Four M6 bolts hold a steering pivot to the floor of a robot's ASA tub, and their heads are underneath. We want a piece between heads and floor, so that the plastic is held all round and not just at the bolts.

From the pivot's axis: the bolts are on a 70 mm circle, at 90° to each other. Each has an 11 mm sealing washer under its head, and runs through an 11 mm steel sleeve as long as the floor is thick. The pivot's 52 mm barrel comes down through the middle. The floor has a flat round recess, 90 mm across, for your piece.

On a bump the axle pushes the pivot up with 340 N, which the bolts pass to you. Wet grass and mud below. 150 a year.

Without this piece an 11 mm washer would rest on its 11 mm sleeve and hardly touch the plastic. The floor would hang on sealant alone.

So it is a flat ring that bridges from sleeve to sleeve. At 88 mm outside it fills the recess with 1 mm to spare, and its 52.5 mm hole clears the barrel. About 3,500 mm² lie on plastic, so 340 N is 0.1 MPa, which ASA bears for years without creeping.

It is 2 mm 304 stainless, laser cut, because it lives in mud and sits under steel bolts. The four holes are 6.6 mm. The ring reaches 3.5 mm beyond the washers on the outside, so each seals on a full face.

CAD program (build123d, mm):

```python
"""Pivot ring. Spreads the pull of the four bolts over the tub's wall."""

import math
from build123d import *

THIN_SHEET = 2
PIVOT_D = 52
PIVOT_FLANGE = (84, 8)
PIVOT_PCD = 70
CLEAR = {3: 3.4, 4: 4.5, 5: 5.5, 6: 6.6, 8: 8.5}


def polar(r, degrees):
    return r * math.cos(math.radians(degrees)), r * math.sin(math.radians(degrees))


def circle_of(pcd, count, start=0):
    return [polar(pcd / 2, start + k * 360 / count) for k in range(count)]


def pierce(points, d):
    with Locations(*points):
        Circle(d / 2, mode=Mode.SUBTRACT)


with BuildPart() as part:
    with BuildSketch():
        Circle(PIVOT_FLANGE[0] / 2 + 2)
        pierce([(0, 0)], PIVOT_D + 0.5)
        pierce(circle_of(PIVOT_PCD, 4), CLEAR[6])
    extrude(amount=THIN_SHEET)

result = part.part
```
